When a stone enters a crawler's track, the front wheel moves back 30 mm against a coil spring, and this piece is what the spring pushes on. It sits across a steel channel whose legs are 150 mm apart inside. From the axis of the M16 tension rod, the channel's top is 45 mm up, with an inside bend radius of 8 mm, and the track's lugs pass 100 mm below. The spring is 72 mm across and bears through a 68 mm seat; its force is 3.7 kN at rest and 6.5 kN at full travel. On the other face a 24 mm nut holds the rod, which slides through. Ten a year; mud and water reach it.

6.5 kN lands in the middle of a 150 mm span, so thickness decides. I use 10 mm S355 plate, laser-cut and welded into the channel.

Take it as a bar held at its two ends only, at the hole: 6,510 N × 150 mm / 4 = 244 N m. The section there is 63.5 mm wide and 10 mm thick, which gives about 230 MPa against a yield of 355. The weld along the top helps further.

The plate fills the channel's 150 mm width and reaches up to its top. It ends 36 mm below the rod, level with the spring's lower edge, so the whole seat is backed and the lugs stay 64 mm away. Both upper corners are cut off by 10 mm to pass the channel's bends. The hole is 17.5 mm, so that the M16 rod slides freely.

The model, in OpenSCAD:

```openscad
// Spring wall.

$fn = 96;

CARCASS = 21;
TREAD = 12;
WHEEL_R = 135;
AXLE_Z = WHEEL_R + CARCASS + TREAD;
FRAME_T = 5;
FRAME_HALF = 80;
FRAME_Z = [72, 218];
FRAME_IN = FRAME_HALF - FRAME_T;
SPRING_WALL_T = 10;
SPRING_D = 72;

drop = SPRING_D / 2;
hole = 17.5;  // clearance for M16
t = SPRING_WALL_T;

top = FRAME_Z[1] - FRAME_T - AXLE_Z;
corner = 2 * FRAME_T;

module blank() {
    polygon([
        [-FRAME_IN, -drop],
        [FRAME_IN, -drop],
        [FRAME_IN, top - corner],
        [FRAME_IN - corner, top],
        [-FRAME_IN + corner, top],
        [-FRAME_IN, top - corner]
    ]);
}

module wall() {
    linear_extrude(height = t, center = true)
        difference() {
            blank();
            circle(d = hole);
        }
}

wall();
```
